Everything on a pool cleaner's head hangs on this tube, which leans at 45 degrees. Stations run up its axis from the disc's vertical axis, 17 mm above the floor. Its foot end fills a soft octagonal groove, 107 mm across flats and 3.4 mm high unstretched, front flat 61.5 mm ahead, underside at 27.8 mm. A 52.1 mm inlet plate fits at 45 to 51, with a 39 mm diaphragm pulsing above. Two sleeves of 50.6 mm bore turn between 113.5 and 185.3. The lower one has a notch on each side, 24 to 64 degrees above the crosswise axis and up to 118.3, and must stop after 8 degrees each way. A nut with a 49.2 by 4 mm thread clamps a bushing, 42.8 mm across and 26 deep, at 212. A steel bar, 30 by 22 mm and up to 41 long, rides sealed underneath, behind a welded cover of 39 by 49.6 mm, 8 mm deep inside, whose rim lies 43 mm from the tube's axis. The hose pulls 100 N, even sideways, at 398. Chlorinated water, sun; 30,000 a year.

One moulding in ASA, which stands sun and welds well, replaces a stack of joints. I part it on its plane of symmetry, so that the two halves form the outside thread. A core enters from each end of the tube, and a slide forms the weight's box.

The tube is 54 mm across with a chamber of 48 mm, which leaves the diaphragm room to move. A shoulder at station 51 takes the inlet plate. The neck is 50 mm, for 0.3 mm of play all round in the sleeves, and a bead under it forms their lower shoulder at 113.2. Two lugs 6 mm wide stand in the notches and stop the lower sleeve.

Pulled sideways, the neck is weakest at its foot, station 113, where it is 50 mm outside and 46.3 inside: 100 N × 285 mm on a section modulus of 3,230 mm³ is 9 MPa. The box is open downward, with 2.5 mm walls and a small gusset on each side. A flat on the flange's rear edge keeps the gate's stub inside the foot's groove.

CAD program (build123d, mm):

```python
"""Body, drawn with its tube upright: Z is the station, and +Y the leaning tube's underside."""

import math
from build123d import *

LEAN = 45
AXIS_Z = 14
DRAFT = math.tan(math.radians(0.6))  # long cores and ribs
LEAD_IN = 0.5
FILM = 3  # of water under the disc, from whose underside the head's heights count
THREAD_PITCH = 4
THREAD_DEPTH = 1
THREAD_LAND = 1.4
THREAD_FLANK = math.tan(math.radians(30))
FOOT_FLAT = 57
FOOT_FRONT = 65  # the front flat lies further out, under the leaning tube
FLANGE_INSET, FLANGE_Z, FLANGE_T = 3.5, 24.8, 4.3
WALL = 2.5
BODY_R, SKIRT_R, SKIRT_TOP = 27, 29, 52
BEAD_R, BEAD_FROM, SHOULDER = 29, 106, 113.2
NECK_R, NECK_TOP = 25, 212
THROAT_R, SEAT_TOP = 26.2, 51
CHAMBER_R, NECK_BORE_R, CORES_MEET = 24, 21.5, 182
FLARE = [(27, 42, -40, 50), (31, 35, -29, 50), (36, 31, -21, 50), (45, 26, -8, 50)]  # height, half width, rear and front of each ellipse
LUG_Y, LUG_W, LUG_TOP = -18, 6, 118
BOX_FROM, BOX_TO, BOX_RIM_Y = 71, 120, 43
BOX_HALF_W, BOX_ROOT_HALF_W, BOX_CORNER = 19.5, 18, 4
BOX_GUSSET_AT, BOX_GUSSET_Y, BOX_GUSSET_X, BOX_GUSSET_T = 95, 27, 22, 2.4
NECK_THREAD_R, NECK_THREAD_FROM, NECK_TURNS = 24.6, 190, 5
GATE_FLAT = 47.6  # from the tube's axis to a flat on the flange's rear edge
PLATE_T = 6
RING_HUB_TO = 185.3
DISC = Pos(0, 0, FILM)
TUBE = DISC * Location((0, 0, AXIS_Z), (LEAN - 90, 0, 0))
LEVEL = TUBE.inverse() * DISC
PLATE_FROM = SEAT_TOP - PLATE_T
SIDES = (1, -1)


def outline(plane, *corners):
    """A closed sketch through corners (u, v) or (u, v, corner radius)."""
    with BuildSketch() as flat:
        Polygon(*[c[:2] for c in corners], align=None)
        for u, v, radius in (c for c in corners if len(c) == 3):
            fillet(flat.vertices().sort_by_distance((u, v, 0))[0], radius)
    return plane * flat.sketch


def profile(*corners):
    """Half a section (radius, height), to be revolved about Z."""
    return outline(Plane.XZ, *corners)


def oval(plane, half_u, half_v, at=(0, 0), below=None):
    """An ellipse whose seam lies on the plane's u axis, whichever way it is longer; below: its depth under that axis, if that differs."""
    quarter = math.sqrt(0.5)
    ring = [(1, 0), (1, 1), (0, 1), (-1, 1), (-1, 0), (-1, -1), (0, -1), (1, -1), (1, 0)]
    points = [plane.from_local_coords((at[0] + u * half_u, at[1] + v * (below if below and v < 0 else half_v), 0)) for u, v in ring]
    arcs = [Edge.make_bezier(*points[k:k + 3], weights=[1, quarter, 1]) for k in range(0, 8, 2)]
    return Face(Wire(arcs))


def octagon(plane, inset, front_inset=None, radius=3):
    """The foot's outline, drawn in by inset."""
    flat, front = FOOT_FLAT - inset, FOOT_FRONT - (inset if front_inset is None else front_inset)
    half, front_half = flat * math.tan(math.radians(22.5)), flat * math.sqrt(2) - front
    right = [(half, -flat), (flat, -half), (flat, half), (front_half, front)]
    return outline(plane, *[(x, y, radius) for x, y in right], *[(-x, y, radius) for x, y in reversed(right)])


def box_plan(y, half_w, start, end, inset=0):
    """The weight box's outline at a depth y under the tube's axis; its ends are crowned for draft."""
    x, a, b, radius, crown = half_w - inset, start + inset, end - inset, max(BOX_CORNER - inset, 1), 0.3
    return outline(Plane.XZ.offset(-y), (0, a - crown, 60), (x, a, radius), (x, b, radius), (0, b + crown, 60), (-x, b, radius), (-x, a, radius))


def flare(inset=0):
    """Sections through which the tube spreads into its flange."""
    return [LEVEL * oval(Plane.XY.offset(z - inset), half - inset, (front - rear) / 2 - inset, (0, (front + rear) / 2)) for z, half, rear, front in FLARE]


def thread(root_r, crest_r, start, turns):
    """The turns of a right-hand ridge about Z, whose middle leaves +X at the height start. Its crest has draft."""
    sunk_r = root_r + math.copysign(0.3, root_r - crest_r)
    crest, foot = THREAD_LAND / 2, THREAD_LAND / 2 + abs(crest_r - sunk_r) * THREAD_FLANK
    with BuildPart() as turn:
        sweep(profile((sunk_r, start - foot), (crest_r + 0.04, start - crest), (crest_r, start + crest), (sunk_r, start + foot)),
              Edge.make_helix(THREAD_PITCH, THREAD_PITCH, crest_r, (0, 0, start)), is_frenet=True)
    return [Pos(0, 0, k * THREAD_PITCH) * turn.part for k in range(turns)]


low, root_r = -2 * SKIRT_R, NECK_THREAD_R - THREAD_DEPTH
with BuildPart() as flange:
    extrude(octagon(Plane.XY.offset(FLANGE_Z), FLANGE_INSET), amount=FLANGE_T, dir=(0, 0, 1))
    ridge = FLANGE_Z + FLANGE_T - 0.05
    roof = outline(Plane.XZ, (-FOOT_FLAT, 0), (FOOT_FLAT, 0), (FOOT_FLAT, ridge - FOOT_FLAT * DRAFT), (0, ridge), (-FOOT_FLAT, ridge - FOOT_FLAT * DRAFT))
    extrude(roof, amount=FOOT_FRONT, both=True, mode=Mode.INTERSECT)
with BuildPart() as body:
    revolve(profile((0, low), (SKIRT_R, low), (SKIRT_R, SKIRT_TOP, 3), (BODY_R, SKIRT_TOP + 3, 3), (BODY_R, BEAD_FROM, 2), (BEAD_R, BEAD_FROM + 3, 3),
                    (BEAD_R, SHOULDER - 0.1, 0.8), (NECK_R, SHOULDER), (NECK_R, RING_HUB_TO + LEAD_IN), (root_r, NECK_THREAD_FROM - 2),
                    (root_r, NECK_TOP - 0.3), (root_r - 0.3, NECK_TOP), (0, NECK_TOP)), Axis.Z)
    split(bisect_by=Plane(LEVEL * Pos(0, 0, FLANGE_Z + 1)), keep=Keep.TOP)
    add(LEVEL * flange.part)
    # A flat on the flange's rear edge sinks the gate's vestige inside the foot's groove
    split(bisect_by=Plane.XZ.offset(GATE_FLAT), keep=Keep.BOTTOM)
    loft(flare())
    # The weight box hangs under the tube, open downward
    loft([box_plan(y, half, BOX_FROM, end) for y, half, end in
          ((14, BOX_ROOT_HALF_W - 0.5, SHOULDER - 3), (BEAD_R, BOX_ROOT_HALF_W, SHOULDER - 0.6), (BOX_RIM_Y, BOX_HALF_W, BOX_TO))], ruled=True)
    # A small gusset ties each of its sides to the tube
    for side in SIDES:
        gusset = [(BOX_GUSSET_X, 14), (BOX_GUSSET_X, 18), (BOX_ROOT_HALF_W - 0.5, BOX_GUSSET_Y + 2), (BOX_ROOT_HALF_W - 0.5, 14)]
        extrude(outline(Plane.XY.offset(BOX_GUSSET_AT), *[(side * x, y) for x, y in gusset]), amount=BOX_GUSSET_T / 2, both=True)
    with BuildPart(mode=Mode.SUBTRACT):
        loft([box_plan(y, half, BOX_FROM + lean, end, WALL) for y, half, lean, end in
              ((18, BOX_ROOT_HALF_W - 0.5, 0.3, SHOULDER - 2.5), (BEAD_R, BOX_ROOT_HALF_W, 0.2, SHOULDER - 0.6), (BOX_RIM_Y, BOX_HALF_W, 0, BOX_TO))], ruled=True)
        Cylinder(BODY_R + 0.1, 2 * NECK_TOP, mode=Mode.SUBTRACT)
    # Two lugs on the bead limit the lower sleeve's swing
    flank = math.sqrt(BODY_R ** 2 - LUG_Y ** 2) * math.tan(math.radians(1))
    with BuildPart():
        with BuildSketch(Plane.YZ):
            with Locations((LUG_Y, (BEAD_FROM + 1 + LUG_TOP) / 2)):
                SlotOverall(LUG_TOP - BEAD_FROM - 1 + 2 * flank, LUG_W + 2 * flank, rotation=90)
        extrude(amount=BEAD_R, both=True, taper=1)
        Cylinder(BEAD_R + 0.6, 2 * NECK_TOP, mode=Mode.INTERSECT)
    # Throat with the inlet plate's seat and shoulder, diaphragm chamber, bushing seat
    neck_bore = NECK_BORE_R - (NECK_TOP - CORES_MEET) * DRAFT
    revolve(profile((0, low), (THROAT_R + (PLATE_FROM - low) * DRAFT, low),
                    (THROAT_R - PLATE_T * DRAFT, SEAT_TOP), (CHAMBER_R, SEAT_TOP), (CHAMBER_R - (BEAD_FROM - SEAT_TOP) * DRAFT, BEAD_FROM + 5),
                    (NECK_BORE_R + 1.1, LUG_TOP), (NECK_BORE_R + 0.4, CORES_MEET - 6), (neck_bore, CORES_MEET), (NECK_BORE_R, NECK_TOP - 0.3),
                    (NECK_BORE_R + 0.3, NECK_TOP), (0, NECK_TOP)), Axis.Z, mode=Mode.SUBTRACT)
    loft(flare(BODY_R - CHAMBER_R + 0.3), mode=Mode.SUBTRACT)
    # A lead-in breaks the edge where the throat runs out through the flange
    mouth = oval(Plane.XY.offset(FLANGE_Z - 1), THROAT_R, THROAT_R / math.cos(math.radians(LEAN)), (0, FLANGE_Z + 1.2 - AXIS_Z))
    extrude(LEVEL * mouth, amount=3, mode=Mode.SUBTRACT)
    # The thread begins and ends on the mould's parting
    add(thread(root_r, NECK_THREAD_R, NECK_THREAD_FROM, NECK_TURNS), rotation=(0, 0, 90))

result = body.part
```
